Four of these run through a motor's stator core and hold the end brackets to it; 12,000 are needed a year.

- The core is 160 mm long between the two faces on which the brackets seat. These faces are machined after the bars are welded in.
- The bar lies in a round passage of 10.25 mm, open to the outside by a 3 mm gap, through which it is welded to the core.
- At each end an M6 screw comes through the bracket and reaches 16 mm past the seating face. It is tightened to 9 kN.
- The bracket must bear on the core's face and never on the bar.

The bar is an anchor for two screws, so the thread's surroundings size it. It is S355 bright bar, 10 mm across, which fills the passage as bought and only needs facing and tapping.

Round an M6 thread, 10 mm leaves π/4 × (10² - 6²) = 50 mm² of steel, and 9 kN stresses it to 180 MPa, half the yield. An 8 mm bar would leave 22 mm² at 410 MPa and would yield.

The length is 159 mm, so each end lies 0.5 mm under its seating face. The bracket then meets only the core, and the facing cut after welding has something to spare. The screws engage 15.5 mm. The threads run 19 mm deep, so a screw never bottoms before it clamps. Both ends have 0.5 mm chamfers, which help the bar into a long stack of sheets.

The part in build123d (millimetres):

```python
"""Tie bar."""

from build123d import *

LEAD_IN = 0.5
PITCH = {2.5: 0.45, 3: 0.5, 4: 0.7, 5: 0.8, 6: 1, 8: 1.25}
PLATE_T = 5
STACK = 150
BAR_D, BAR_THREAD, BAR_SHORT = 10, 19, 0.5  # the bars end under the joint faces
BAR_LEN = STACK + 2 * (PLATE_T - BAR_SHORT)
UP = (Align.CENTER, Align.CENTER, Align.MIN)
DOWN = (Align.CENTER, Align.CENTER, Align.MAX)


def level(z, forward=False):
    """The plane at z, facing up, or down if forward is set."""
    return Plane((0, 0, z), x_dir=(1, 0, 0), z_dir=(0, 0, -1 if forward else 1))


def drilled(d, depth):
    """A hole down from each active location."""
    Cylinder(d / 2, depth, align=DOWN, mode=Mode.SUBTRACT)


def tapped(m, depth, blind=True):
    """A tapped hole; a blind one is drilled three pitches deeper."""
    drilled(m, depth)
    if blind:
        drilled(m - PITCH[m], depth + 3 * PITCH[m])


with BuildPart() as part:
    Cylinder(BAR_D / 2, BAR_LEN, align=UP)
    chamfer(part.edges().filter_by(GeomType.CIRCLE), LEAD_IN)
    with Locations(level(BAR_LEN), level(0, forward=True)):
        tapped(6, BAR_THREAD)

result = part.part
```
